- One side of a spraying drone's landing frame: half of the front and rear hoops above the tank, two legs and the skid between them.
- Datum: the floor under the aircraft's centre; x outward, y along, z up.
- It meets the opposite half end to end at x 0, y ±222, z 650. Each joint is butt-welded over a sleeve in the bore, 25.8 mm outside, 20 mm inside and 180 mm long.
- Clamps for 30 mm round hold it at x 102 on both hoops. Others hold sensors on the legs.
- Vertical M8 tank rods cross the hoops at x 190.
- Cross tubes, 22 mm, meet upright legs at x 395, y ±410, z 243.
- Battery baskets fill x 300 to 490, y ±140, above z 280.
- Load: 445 N up at each of two feet, times 1.5 when landing. The feet stand at least 600 mm apart along y.
- Ground: stubble, with ridges to 70 mm. Chemicals and washing.
- 240 a year.

The clamps ask for 30 mm round from end to end, so one bent tube does the whole side and needs no joints in the legs. I use 6061 with a 2 mm wall. It is bent soft, because a 65 mm centreline radius is tight for hardened tube, then aged to T6 and powder-coated after welding.

The highest stress is at the 8.5 mm rod hole, 205 mm inboard of the foot. There 445 N gives 91 N m on about 711 mm³, or 128 MPa. In a landing that becomes 192 MPa, below the yield of about 240. The weld between the clamps sees more moment, at most 445 N on 293 mm, or 130 N m. The sleeve brings the section there to about 2080 mm³, so it bears 63 MPa, and 94 in a landing, below the 105 or so of welded 6061. That leaves the weld a tenth in hand and the rod hole a fifth, so the weld is the weakest place.

Eight bends share one radius, so one bending die serves. The legs slope out from the hoops, then stand upright where the cross tubes meet them. Between the feet the skid rises at 35 degrees to an arch with 85 mm under it, so a ridge does not lift the aircraft off its feet. The feet touch 690 mm apart.

Wash water and chemicals that get in at the rod holes run down to the feet, where the bore has no coat. Shut in there, they would corrode it or freeze, so each foot has a 6 mm drain hole through its underside, drilled before coating. The hole is 12 mm from where the foot touches the ground, toward the arch. There hard ground doesn't shut it, and only 0.5 mm of water stays below its edge; at 20 mm it would be 2 mm. The hole leaves about 920 mm³ of section. 445 N on the 123 mm from foot to hoop gives at most 55 N m there, or 60 MPa, and 90 in a landing, well below the rod hole's.

The model, in OpenSCAD:

```openscad
// Side frame.

$fn = 96;
eps = 0.1;

LEG_D = 30;
LEG_WALL = 2;
LEG_BEND = 65;
HOOP_Z = 650;
HOOP_Y = 222;
SHOULDER_X = 297;
SKID_X = 395;
LEG_Y = 410;
KNEE_Z = 292;
ARCH_Z = 100;
ARCH_SLOPE = 35;
HEEL_Z = LEG_D / 2 + LEG_BEND - LEG_BEND * tan((90 + ARCH_SLOPE) / 2);  // the corner that the foot's bend rounds off
HALF_FRAME = [
    [0, -HOOP_Y, HOOP_Z],
    [SHOULDER_X, -HOOP_Y, HOOP_Z],
    [SKID_X, -LEG_Y, KNEE_Z],
    [SKID_X, -LEG_Y, HEEL_Z],
    [SKID_X, (ARCH_Z - HEEL_Z) / tan(ARCH_SLOPE) - LEG_Y, ARCH_Z]
];
SIDE_FRAME = concat(HALF_FRAME, [for (i = [len(HALF_FRAME) - 1 : -1 : 0])
    [HALF_FRAME[i][0], -HALF_FRAME[i][1], HALF_FRAME[i][2]]]);
ROD_X = 190;
ROD_HOLE_D = 8.5;
DRAIN_D = 6;
DRAIN_OFF = 12;  // so far from the foot's lowest point that hard ground doesn't shut it

function unit(v) = v / norm(v);

// v turned about a unit axis through the origin
function spin(v, axis, angle) =
    v * cos(angle) + cross(axis, v) * sin(angle) + axis * (axis * v) * (1 - cos(angle));

// Direction of the straight after point i, and the axis and angle of the bend at point i
function way(p, i) = unit(p[i + 1] - p[i]);
function bend_axis(p, i) = unit(cross(way(p, i - 1), way(p, i)));
function bend_angle(p, i) = acos(way(p, i - 1) * way(p, i));

// A direction square to straight i, carried along the path without twist
function side(p, i) = i == 0 ? [0, 0, 1]
    : spin(side(p, i - 1), bend_axis(p, i), bend_angle(p, i));

function ring(centre, u, w, r) =
    [for (j = [0 : $fn - 1])
        centre + r * (cos(j * 360 / $fn) * u + sin(j * 360 / $fn) * cross(w, u))];

function bend_rings(p, i, r) =
    let (
        w = way(p, i - 1),
        u = side(p, i - 1),
        axis = bend_axis(p, i),
        angle = bend_angle(p, i),
        arm = -LEG_BEND * cross(axis, w),
        hub = p[i] - w * LEG_BEND * tan(angle / 2) - arm,
        steps = ceil(angle * $fn / 360)
    )
    [for (k = [0 : steps])
        let (t = angle * k / steps)
        ring(hub + spin(arm, axis, t), spin(u, axis, t), spin(w, axis, t), r)];

// A round bar along the points, bent at the corners and longer by extra at both ends
module bent_bar(p, d, extra = 0) {
    last = len(p) - 1;
    rings = concat(
        [ring(p[0] - extra * way(p, 0), side(p, 0), way(p, 0), d / 2)],
        [for (i = [1 : last - 1]) each bend_rings(p, i, d / 2)],
        [ring(p[last] + extra * way(p, last - 1), side(p, last - 1), way(p, last - 1), d / 2)]
    );
    n = $fn;
    top = (len(rings) - 1) * n;
    polyhedron(
        points = [for (loop = rings) each loop],
        faces = concat(
            [[for (j = [0 : n - 1]) j]],
            [for (k = [0 : len(rings) - 2], j = [0 : n - 1])
                let (a = k * n + j, b = k * n + (j + 1) % n)
                each [[a, a + n, b + n], [a, b + n, b]]],
            [[for (j = [n - 1 : -1 : 0]) top + j]]
        ),
        convexity = 10
    );
}

difference() {
    bent_bar(SIDE_FRAME, LEG_D);
    bent_bar(SIDE_FRAME, LEG_D - 2 * LEG_WALL, eps);

    for (s = [1, -1]) {
        translate([ROD_X, s * HOOP_Y, HOOP_Z - LEG_D / 2 - eps])
            cylinder(d = ROD_HOLE_D, h = LEG_D + 2 * eps);

        // drains, through the underside only
        translate([SKID_X, s * (LEG_Y - LEG_BEND - DRAIN_OFF), -eps])
            cylinder(d = DRAIN_D, h = LEG_D / 2 + eps);
    }
}
```
